Behind the front wall of a duct crawler, this piece holds a board camera to its window and keeps the light of the surrounding lamps out of the lens. From the lens axis on the wall's seat, the wall has a 24 mm bore 3.3 deep with a 2 mm window at its end, bedded with up to 0.3 mm of play, and M3 threads 5.3 deep at ±10, 18.5 below; the lamp board leaves an opening 32 wide that ends 14.5 above the axis, and the seat ends 24.5 below it. The camera is a 25 mm square board with holes on a 21 mm square and a lens 16 across that reaches 16.8 forwards; it weighs 12 g, and 120 holders are made a year.

A closed sleeve does both jobs, so I make the holder a solid block with a 17 mm bore round the 16 mm lens. Black acetal suits it: it swallows stray light, insulates the board and mills cleanly in two set-ups.

The length follows from the lens. With the board 16 mm behind the seat, the lens ends 0.8 mm in front of it and 0.5 mm short of the window. A spigot 23.8 across and 1 mm long centres the holder in the window's bore and closes the gap where lamp light would creep in.

Outside, 30 mm of width leaves 1 mm on each side in the lamp board's opening. Below the camera the block steps down to a 5.5 mm foot, so two short M3 screws can be reached from behind. Four M2 threads at the back take the camera.

The part in CadQuery (millimetres):

```python
"""Camera holder. Origin: the lens's axis on its seat; y is up, z forward. It also keeps the lamps' light from the lens."""

import cadquery as cq

END_T = 6
LEAD_IN = 0.5
PILOT_PLAY = 0.2  # milled pilots are so much under their openings
END_PILOT_H = 3
CORE = {2: 1.6, 3: 2.5, 4: 3.3, 6: 5, 8: 6.8}
CLEARANCE = {2: 2.4, 3: 3.4, 4: 4.5, 6: 6.6}
M2_SHORT = (2, 5.2, 6)
LAMP_RECESS = (74, 11.5, 70.5, 1.2, 3.5)  # width, lower and upper edge, depth, corner radius
WINDOW_T = 2
WINDOW_SEAT_D = 24
WINDOW_DEPTH = 4.5
WINDOW_PLAY = 0.3  # for the sheet's thickness and its silicone bed
HOLDER_W, HOLDER_UP, HOLDER_DOWN, HOLDER_L, HOLDER_R = 30, 13.5, 23, 16, 3.5
HOLDER_FOOT_T, HOLDER_BORE, HOLDER_SCREWS = 5.5, 17, [(-10, -18.5), (10, -18.5)]
HOLDER_SEAT = LAMP_RECESS[3] - END_PILOT_H  # from the plate's joint face
WINDOW_SEAT_L = END_T - WINDOW_DEPTH - HOLDER_SEAT
HOLDER_SPIGOT_L = WINDOW_SEAT_L - WINDOW_T - WINDOW_PLAY
CAMERA_HOLES = 21


def tapped(body, points, thread, depth, drilled):
    """Tapped holes in the back of the body."""
    for d, deep in ((thread, depth), (CORE[thread], drilled)):
        body = body.faces("<Z").workplane(origin=(0, 0, 0)).pushPoints(points).hole(d, deep)
    return body


holder = (
    cq.Workplane("XY")
    .center(0, (HOLDER_UP - HOLDER_DOWN) / 2)
    .rect(HOLDER_W, HOLDER_UP + HOLDER_DOWN)
    .extrude(-HOLDER_L)
    .edges("|Z")
    .fillet(HOLDER_R)
)
holder = holder.cut(
    cq.Workplane("XY")
    .box(HOLDER_W, HOLDER_DOWN, HOLDER_L, centered=(True, False, False))
    .translate((0, -HOLDER_UP - HOLDER_DOWN, -HOLDER_FOOT_T - HOLDER_L))
)
holder = holder.union(
    cq.Workplane("XY").circle((WINDOW_SEAT_D - PILOT_PLAY) / 2).extrude(HOLDER_SPIGOT_L)
)
holder = holder.faces(">Z").edges().chamfer(LEAD_IN)
holder = holder.faces(">Z").workplane(origin=(0, 0, 0)).hole(HOLDER_BORE)
holder = (
    holder.copyWorkplane(cq.Workplane("XY"))
    .pushPoints(HOLDER_SCREWS)
    .hole(CLEARANCE[3], HOLDER_FOOT_T)
)
camera_points = [(x * CAMERA_HOLES / 2, y * CAMERA_HOLES / 2) for x in (-1, 1) for y in (-1, 1)]
holder = tapped(holder, camera_points, *M2_SHORT)

result = holder
```
